Two of these, end to end, form a bar behind a balcony railing that ties together the two side frames of a solar bracket. The frames must be free to slide to any spacing from 700 to 800 mm, without drilled positions.

Each frame is held by an M8 bolt into a T-shaped nut, 25 mm long, which slides inside the bar. The nut's body is 19.4 mm wide and 10 mm deep; its nose, toward the frame, is 12.4 mm wide and 2 mm high. The bolt's end can reach 20.4 mm in from the bar's front face. A longer piece of the nut's section joins the halves.

The front face rests on the railing's bars or on the frame. A bolt clamps with 1.25 kN, and wind pulls 260 N. Each half travels in a carton 500 mm long. It stands in the rain, so it must drain. 20,000 a year.

A nut that slides anywhere calls for a lipped channel, and a constant section at this volume calls for extrusion. It is 6061-T6, sawn to 450 mm and anodised black, with no machining. Two halves give 900 mm, so frames can stand up to 875 mm apart with their nuts fully inside.

The mouth is 13 mm and the track 20 mm wide, which leaves the nut 0.3 mm of play a side. The lips are 2.5 mm thick, so the nut's nose stays 0.5 mm short of the front face and the clamp force goes into the lips. Each lip takes 625 N on a 3.5 mm overhang: at most 84 MPa over the nut's length.

Ribs along the mouth widen the bearing face from 24 to 28 mm. Inside, the channel is 23 mm deep, clear of the bolt's end. Only that end needs the last few millimetres, so the back steps in to 18 mm and saves metal. Small ribs run along the back edges.

The part in CadQuery (millimetres):

```python
"""Crossbar half."""

import cadquery as cq

EDGE_R = 0.5  # all corners of the section
RAIL_L = 450  # each half
RAIL_DEPTH, RAIL_H, RAIL_WALL = 26, 24, 2
RAIL_RIB_H = 28  # over the ribs along the mouth
RAIL_MOUTH, RAIL_LIP = 13, 2.5
RAIL_STEP_AT, RAIL_BACK_H = 20, 18  # the back is stepped in
RAIL_FOOT_H = 22  # over the ribs along the back
RAIL_BACK = 3


def mirrored(half):
    return half + [(y, -z) for y, z in reversed(half)]


TRACK, BACK = RAIL_H / 2 - RAIL_WALL, RAIL_BACK_H / 2  # the mouth faces -y
RAIL_SECTION = mirrored([
    (RAIL_DEPTH, RAIL_FOOT_H / 2), (RAIL_DEPTH - RAIL_WALL, RAIL_FOOT_H / 2), (RAIL_DEPTH - RAIL_WALL, BACK),
    (RAIL_STEP_AT, BACK), (RAIL_STEP_AT, RAIL_H / 2), (RAIL_LIP, RAIL_H / 2),
    (RAIL_LIP, RAIL_RIB_H / 2), (0, RAIL_RIB_H / 2), (0, RAIL_MOUTH / 2), (RAIL_LIP, RAIL_MOUTH / 2),
    (RAIL_LIP, TRACK), (RAIL_STEP_AT - RAIL_WALL, TRACK), (RAIL_STEP_AT - RAIL_WALL, BACK - RAIL_WALL),
    (RAIL_DEPTH - RAIL_BACK, BACK - RAIL_WALL)])

result = (
    cq.Workplane("YZ")
    .polyline(RAIL_SECTION)
    .close()
    .extrude(RAIL_L)
    .edges("|X")
    .fillet(EDGE_R)
)
```
